- Job: the main frame wall of a wafer handling robot, carrying lift and swing units. 60 a year, clean room.
- Datum: z from the deck, y from the housing's centre plane, x from the wall's mid-plane.
- Base top, z 10: M5 at y -27, 17; 4 mm dowels at y 6, 28.
- Rear face: 15 mm rail at y -10, M3 at z 106, 146, 186. Screw support: M4 at y -20, 0 and dowels at y -10, all at z 47, 67. Sensor plate: M3 at y 20, z 110, 147; leads pass at z 125, 168.
- Spindle housing, underside z 210: M5 at y -18, -2; dowels at y -28, 7.
- Front: board, M3 at y -25, 11, z 115, 173. Cable tie mount: M3 at y 27.5, z 141.
- Left: 4 mm brace, outer face y -33, z 71 to 191, M4 at z 79, 105, 131, 157, 183.
- Right: cover, inner face y 33.5, M3 at z 39, 279.
- A belt passes at y -10, z 22; cables and tubes also cross. Two cable tie mounts face right at y 8, M3 at z 75, 89.
- Load: 700 N lift stall, 42 mm behind the mid-plane.

Three units must stand true to each other on this wall, so it is milled from 6061-T6. Foot, shoulder, rail seat and support dowel holes are cut in one set-up.

It is 14 mm thick. The weakest place is in the cable notch at z 67, where 37 mm of width remains, less the support's screw and dowel holes: 700 × 42 = 29.4 N m over about 610 mm³ gives 48 MPa.

The rail lies in a seat 1 mm deep whose left edge sets its direction. The foot takes its dowels in a hole and a slot, so their spacing needs no matching. Support screws enter from the front, sunk 6 mm to leave 8 mm under their heads.

The brace lies in a rebate 4 mm deep, flush with the left edge. A narrow ear carries on to z 286, only to reach the upper cover screw. Openings for belt, cables and tubes all have 5.5 mm corners, so one stout cutter makes them.

The model, in build123d:

```python
"""Upright."""

from build123d import *

UP, DOWN, FRONT, REAR, RIGHT, LEFT = (0, 0, 1), (0, 0, -1), (1, 0, 0), (-1, 0, 0), (0, 1, 0), (0, -1, 0)
STANDING = (Align.CENTER, Align.CENTER, Align.MIN)
PITCH = {2: 0.4, 3: 0.5, 4: 0.7, 5: 0.8}
CLEAR = {2: 2.4, 3: 3.4, 4: 4.5, 5: 5.5}
COUNTERBORE = {3: 6.5, 4: 8, 5: 10}
THREAD_DEPTH = {2: 5, 3: 7, 4: 9, 5: 10}
DOWEL_D, DOWEL_L, DOWEL_DEPTH, DOWEL_SLOT = 4, 12, 7, 1.5
M4_GRIP = 8  # metal under the head of a sunk M4 x 16
PRESS = 0.02  # pin holes are reamed this much under
REAM_STOCK = 0.2
DRILL_POINT = 0.3
CASE_W = 70
CASE_Y = CASE_W / 2
AXIS_Y = -10
SHEET = 1.5
UPRIGHT_X, COVER_SCREW_Z = 12, (39, 279)
BASE_T = 9
LEVEL_GAP = 1
BASE_TOP = LEVEL_GAP + BASE_T
UPRIGHT_T = 14
UPRIGHT_REAR, UPRIGHT_FRONT = UPRIGHT_X - UPRIGHT_T / 2, UPRIGHT_X + UPRIGHT_T / 2
FRAME_LEFT, FRAME_RIGHT = -33, CASE_Y - SHEET
SHOULDER_Z, EAR_Y, EAR_TOP, EAR_RELIEF_H, NOTCH_R = 210, 21, 286, 14, 5.5
FOOT_SCREW_Y, FOOT_DOWEL_Y = (-27, 17), (6, 28)
BELT_NOTCH_W, BELT_NOTCH_TOP = 22, 32
BELT_NOTCH_Y = (AXIS_Y - BELT_NOTCH_W / 2, AXIS_Y + BELT_NOTCH_W / 2)
CABLE_NOTCH_Y, CABLE_NOTCH_Z = 8, (61, 101)
TUBE_WINDOW_Y, TUBE_WINDOW_Z = (10, 29), (179, 203)
LEAD_HOLE = 12
BRACE_T = 4
BRACE_Z = (71, 191)
BRACE_SCREW_Z = range(79, 184, 26)
BRACE_SCREW_L = 10
REBATE_Y, REBATE_Z = FRAME_LEFT + BRACE_T, (BRACE_Z[0] - 6, BRACE_Z[1] + 6)
LIFT_STROKE = 30
RAIL_X = UPRIGHT_REAR + 1
RAIL_Z = 146
RAIL_L = 110
RAIL_W = 15
RAIL_PITCH = 40
RAIL_HOLES = (-RAIL_PITCH, 0, RAIL_PITCH)
RAIL_SEAT_Y, RAIL_SEAT_Z = (AXIS_Y - RAIL_W / 2, AXIS_Y + RAIL_W / 2 + 1), (RAIL_Z - RAIL_L / 2 - 6, RAIL_Z + RAIL_L / 2 + 6)
BLOCK_Z = 131
SUPPORT_DOWEL_Z = (47, 67)
SUPPORT_SCREWS = [(side * 10, z) for side in (-1, 1) for z in SUPPORT_DOWEL_Z]
HOUSING_SCREW_Y = (-8, 8)
HOUSING_DOWEL_Y = (-18, 17)
HOUSING_THREAD_L = 14
LIFT_SENSOR_Y = 20
LIFT_FLAG_H = 12
LIFT_SENSOR_Z = (BLOCK_Z - LIFT_FLAG_H / 2, BLOCK_Z + LIFT_FLAG_H / 2 + LIFT_STROKE + 1)
LIFT_PLATE_SCREW_Z = (110, 147)
BOARD_Y = -7
BOARD_Z = 144
BOARD_HOLES = (36, 58)
UPRIGHT_TIE_Z, MOTOR_TIE = (75, 89), (UPRIGHT_FRONT, 27.5, 141)


def at(point, way=UP, across=None):
    """A place whose z axis points along way, and whose x axis along across."""
    return Location(Plane(origin=point, x_dir=across, z_dir=way))


def corners(length, width=None):
    return [(u * length / 2, v * (width or length) / 2) for u in (-1, 1) for v in (-1, 1)]


def middle(span):
    return sum(span) / 2


def extent(span):
    return span[1] - span[0]


def rectangle(u, v, radius=0, mode=Mode.ADD):
    """A rectangle between two limits each way, in the open sketch."""
    with Locations((middle(u), middle(v))):
        if radius:
            RectangleRounded(extent(u), extent(v), radius, mode=mode)
        else:
            Rectangle(extent(u), extent(v), mode=mode)


def drill(points, way, diameter, depth):
    with Locations(*[at(point, way) for point in points]):
        Cylinder(diameter / 2, depth, align=STANDING, mode=Mode.SUBTRACT)


def blind(points, way, diameter, depth):
    """Holes that end in the drill's point."""
    drill(points, way, diameter, depth)
    with Locations(*[at(point, way) * Pos(0, 0, depth) for point in points]):
        Cone(diameter / 2, 0, DRILL_POINT * diameter, align=STANDING, mode=Mode.SUBTRACT)


def tap(points, way, size, depth=None):
    """Blind threads, drilled three pitches deeper."""
    depth = depth or THREAD_DEPTH[size]
    blind(points, way, size - PITCH[size], depth + 3 * PITCH[size])
    drill(points, way, size, depth)


def ream(points, way, diameter, depth):
    """Blind pin holes, drilled 1 deeper."""
    blind(points, way, round(diameter - REAM_STOCK, 1), depth + 1)
    drill(points, way, diameter, depth)


def dowel_seats(hole, slot, way):
    """A reamed hole, and a slot in line with it, for two dowels that stand in another piece."""
    ream([hole], way, DOWEL_D, DOWEL_DEPTH)
    with BuildSketch(Plane(slot, x_dir=Vector(slot) - Vector(hole), z_dir=way)) as section:
        SlotCenterToCenter(DOWEL_SLOT, DOWEL_D)
    extrude(section.sketch, DOWEL_DEPTH, mode=Mode.SUBTRACT)


def counterbore(points, way, size, depth, through):
    drill(points, way, CLEAR[size], through)
    drill(points, way, COUNTERBORE[size], depth)


def across_x(x):
    """Sketch axes y and z; extrudes toward the front."""
    return Plane.YZ.offset(x)


BOARD_SCREWS = [(BOARD_Y + y, BOARD_Z + z) for y, z in corners(*BOARD_HOLES)]

rear, front = -UPRIGHT_T / 2, UPRIGHT_T / 2
with BuildPart() as upright:
    with BuildSketch(across_x(rear)):
        rectangle((FRAME_LEFT, FRAME_RIGHT), (BASE_TOP, SHOULDER_Z))
        rectangle((EAR_Y, FRAME_RIGHT), (SHOULDER_Z, EAR_TOP))
        rectangle((0, EAR_Y + NOTCH_R), (SHOULDER_Z, SHOULDER_Z + EAR_RELIEF_H), NOTCH_R, Mode.SUBTRACT)
        rectangle(BELT_NOTCH_Y, (0, BELT_NOTCH_TOP), NOTCH_R, Mode.SUBTRACT)
        rectangle((CABLE_NOTCH_Y, FRAME_RIGHT + 2 * NOTCH_R), CABLE_NOTCH_Z, NOTCH_R, Mode.SUBTRACT)
        rectangle(TUBE_WINDOW_Y, TUBE_WINDOW_Z, NOTCH_R, Mode.SUBTRACT)
        rectangle((FRAME_LEFT - 2 * NOTCH_R, REBATE_Y), REBATE_Z, NOTCH_R, Mode.SUBTRACT)
    extrude(amount=UPRIGHT_T)
    # Rail seat; its left edge is the rail's datum
    with BuildSketch(across_x(rear)):
        rectangle(RAIL_SEAT_Y, RAIL_SEAT_Z, NOTCH_R)
    extrude(amount=RAIL_X - UPRIGHT_REAR, mode=Mode.SUBTRACT)
    drill([(rear, AXIS_Y, RAIL_Z + z) for z in RAIL_HOLES], FRONT, 3, UPRIGHT_T)
    drill([(rear, LIFT_SENSOR_Y, z) for z in LIFT_SENSOR_Z], FRONT, LEAD_HOLE, UPRIGHT_T)
    tap([(rear, LIFT_SENSOR_Y, z) for z in LIFT_PLATE_SCREW_Z], FRONT, 3)
    drill([(rear, AXIS_Y, z) for z in SUPPORT_DOWEL_Z], FRONT, DOWEL_D - PRESS, UPRIGHT_T)
    counterbore([(front, AXIS_Y + y, z) for y, z in SUPPORT_SCREWS], REAR, 4, UPRIGHT_T - M4_GRIP, UPRIGHT_T)
    tap([(front, y, z) for y, z in [*BOARD_SCREWS, MOTOR_TIE[1:]]], REAR, 3)
    tap([(0, y, BASE_TOP) for y in FOOT_SCREW_Y], UP, 5)
    dowel_seats(*[(0, y, BASE_TOP) for y in FOOT_DOWEL_Y], UP)
    tap([(0, REBATE_Y, z) for z in BRACE_SCREW_Z], RIGHT, 4, BRACE_SCREW_L)
    tap([(0, AXIS_Y + y, SHOULDER_Z) for y in HOUSING_SCREW_Y], DOWN, 5, HOUSING_THREAD_L)
    ream([(0, AXIS_Y + y, SHOULDER_Z) for y in HOUSING_DOWEL_Y], DOWN, DOWEL_D - PRESS, DOWEL_L / 2)
    tap([(0, FRAME_RIGHT, z) for z in COVER_SCREW_Z] + [(0, CABLE_NOTCH_Y, z) for z in UPRIGHT_TIE_Z], LEFT, 3)

result = upright.part
```
